The rear wall of a router's hollow welded bed carries the guides of a travelling column. Heights are from the top of the bed's floor plate, lengths from the bed's middle, right positive.

- Stands on the floor plate, 3,980 long; the bed's skin lies on its top edge at 657.
- Joins 8 mm ribs in front; the widest gap between them is 628.
- Behind it, two rail strips, 60 high and 19.5 thick, are welded on at heights 85 and 605, from -1,930 to +1,990, and a rack strip at 453.
- Two stop blocks are welded on behind, at heights 220 to 280, near -1,640 and +1,740.
- A guide block pushes or pulls with up to 10 kN anywhere along a strip.
- Levelling feet stand 58 in front of the wall at ±608 and ±1,825. Each lock nut, 30 across flats, seats at height 25 and must pass over a stud 60 high, from behind.
- Workshop dust; 120 a year.

The wall has to back the rails between ribs and still let a hand reach the rear feet. I cut it from 12 mm S355 plate by laser, 3,980 x 657 mm, so outline and openings come in one operation and it welds to the rest of the bed.

With the strip welded on, the section is 31.5 mm thick. Counting only the strip's 60 mm width and taking the ribs as hinges, 10 kN in the middle of the 628 mm gap gives 10,000 x 628 / 4 / (60 x 31.5² / 6) = 158 MPa. The worst place is at the left end, where the strips stop 52 mm short of the end rib and the wall is alone: with the load on a strip's end, it sees 10,000 x 576 / 628 x 52 / (60 x 12² / 6) = 331 MPa. That is only just under the 355 MPa at which S355 yields, though the floor plate and the skin, which I leave out, help to carry it.

Four hand holes, 160 x 75 mm, lie opposite the feet. Their centres are at 170 mm, so they run from 132.5 to 207.5 mm: above the studs and the lower rail strip, whose edge is at 115, and below the stop blocks at 220. The corners are rounded to 15 mm, which spares the plate. It doesn't spare the fitter's wrist, which rests on the holes' long edges, and the laser leaves these sharp. So each hole has a 1 mm chamfer all round, on both faces, ground before the wall is welded in.

The part in build123d (millimetres):

```python
"""Bed wall, lying on its front face: x runs to the left from the bed's middle, y up from the top of the floor plate, z to the rear.

BED_TOP, FLOOR_Z and HAND_HOLE_Z are heights above the workshop floor.
"""

from build123d import *

CUT = Mode.SUBTRACT
SIDES = (-1, 1)
ORIGIN = [(0, 0)]


def box(x0, x1, y0, y1, z0, z1, mode=Mode.ADD):
    with Locations(((x0 + x1) / 2, (y0 + y1) / 2, (z0 + z1) / 2)):
        Box(abs(x1 - x0), abs(y1 - y0), abs(z1 - z0), mode=mode)


def slab(w, h, z0, z1, points=ORIGIN, r=0, mode=Mode.ADD, on=Location()):
    """Rectangles with corners of radius r, from z0 to z1."""
    with BuildSketch(Plane(on * Pos(0, 0, z0))) as outline:
        with Locations(*points):
            RectangleRounded(w, h, r) if r else Rectangle(w, h)
    extrude(outline.sketch, amount=z1 - z0, dir=Plane(on).z_dir, mode=mode)


BED_L = 3980
BED_TOP = 745
FLOOR_Z = 70
FLOOR_T = 10
BED_Z = FLOOR_Z + FLOOR_T
SHELL_T = 8
WALL_T = 12
FOOT_X = (608, 1825)
POCKET_W, POCKET_H = 160, 75
HAND_HOLE_Z = 250  # in the rear wall, for a socket wrench on each rear foot

with BuildPart() as wall:
    box(-BED_L / 2, BED_L / 2, 0, BED_TOP - SHELL_T - BED_Z, 0, WALL_T)
    slab(POCKET_W, POCKET_H, 0, WALL_T, [(s * x, HAND_HOLE_Z - BED_Z) for s in SIDES for x in FOOT_X], 15, CUT)
    rims = [rim for face in wall.faces().filter_by(Axis.Z) for rim in face.inner_wires()]
    chamfer([edge for rim in rims for edge in rim.edges()], 1)  # the fitter's wrist rests on the hand holes' edges

result = wall.part
```
